This rail runs under the two doors of a desk's cupboard. Sizes are from the middle of its front lower edge.

- Corner posts stand 724 mm apart, with round-ended mortises for tenons 24 high x 9 x 15 long, centred 22 up and 11 in.
- The doors are 22 thick, shut flush with the front, and have their lower edge 41.5 up. They need a stop.
- A centre upright, 20 wide and 36 deep, stands with its shoulder 40 up on two round-edged tenons, 14 x 8 x 12 long, at 10 and 26 in.
- The cupboard floor, 12 thick, starts 36 in with its top 45 up.
- The base's front board lies from 42 to 60 in, top at height 0. Screws rise through it at 180 either side, 51 in, and enter 21 mm.
- Behind the rail, the last 18 mm at each end belongs to the side rails.
- Each front corner brings up to 420 N, shared with the side rail.
- One per desk, 120 a year.

One section can stop the doors, hold the floor and stand on the base. The rail is teak, 36 deep and 45 high, planed and routed.

A rebate 22 deep and 5 high along the top front leaves a 14 mm thick lip. The doors overlap it by 3.5 mm and have 1.5 mm of air below. At the middle the lip is cut away over 20.2 mm, so the upright's shoulder sits on one level, over two mortises 13 deep.

Behind, a ledge 24 deep and 33 high stands on the base board and carries the floor flush with the rail's top. It stops 18.5 mm short of each end to clear the side rails. Two 2.8 mm pilot holes, 22 deep, take the base screws.

Even if a tenon took all 420 N, its shear would be 1.5 x 420 / 199 = 3.2 MPa.

CAD program (OpenSCAD, mm):

```openscad
// Front bottom rail.

$fn = 96;

WIDTH = 796;
POST = 36;
BASE_H = 75;
RAIL_H = 45;
UPRIGHT = 20;
SPAN = WIDTH - 2 * POST;
PLAY = 0.5;
FIT = 0.2;
TENON = 9;
CHEEK = 6.5;
SHOULDER = 10;
INNER_SHOULDER = 11;
STUB_W = 14;
TWINS = [10, 26];  // the upright has twin tenons, so far from the front face; their cheeks lie on long grain
TWIN_T = 8;
CROSS_TENON = 15;
STUB = 12;
LINE = CHEEK + TENON / 2;  // from an outer face to the middle of mortises
TENON_W = RAIL_H - SHOULDER - INNER_SHOULDER;
TENON_Z = SHOULDER + TENON_W / 2;
DOOR_STOP = 5;
FLOOR_T = 12;
BASE_T = 18;
BASE_Y = 42;
FOOT_H = 41;
LEDGE_H = RAIL_H - FLOOR_T;  // ledges on the bottom rails stand on the base and carry the floor
BASE_SCREW_L = 55;
BASE_PILOT = 2.8;
BASE_PILOT_L = FOOT_H + BASE_SCREW_L - BASE_H + 1;
FRONT_SCREWS = [-180, 180];
DOOR_T = 22;
eps = 0.01;

// A box centred along the rail, between two bounds on the other axes.
module block(length, y, z) {
    translate([-length / 2, y[0], z[0]])
        cube([length, y[1] - y[0], z[1] - z[0]]);
}

// A slot along x, with its overall length and its width.
module slot(length, width) {
    hull()
        for (side = [-1, 1])
            translate([side * (length - width) / 2, 0])
                circle(d = width);
}

// A tenon at each end of the rail; its round edges fill the ends of the mortise.
module tenons() {
    translate([0, LINE, TENON_Z])
        rotate([90, 0, 90])
            linear_extrude(height = SPAN + 2 * CROSS_TENON, center = true)
                rotate(90)
                    slot(TENON_W, TENON);
}

// Routed slots; the round edges of the upright's tenons fill their ends.
module stub_mortises() {
    for (y = TWINS)
        translate([0, y, RAIL_H - DOOR_STOP - (STUB + 1)])
            linear_extrude(height = STUB + 1 + eps)
                slot(STUB_W + FIT, TWIN_T + FIT);
}

module pilots() {
    for (x = FRONT_SCREWS)
        translate([x, BASE_Y + BASE_T / 2, -eps])
            cylinder(h = BASE_PILOT_L + eps, d = BASE_PILOT);
}

module rail() {
    difference() {
        union() {
            block(SPAN, [0, POST], [0, RAIL_H]);
            tenons();
            block(SPAN - 2 * (BASE_T + PLAY), [POST - eps, BASE_Y + BASE_T], [0, LEDGE_H]);
        }
        // the doors shut against this rebate
        block(SPAN + 2 * eps, [-eps, DOOR_T], [RAIL_H - DOOR_STOP, RAIL_H + eps]);
        block(UPRIGHT + FIT, [-eps, POST + eps], [RAIL_H - DOOR_STOP, RAIL_H + eps]);
        stub_mortises();
        pilots();
    }
}

rail();
```
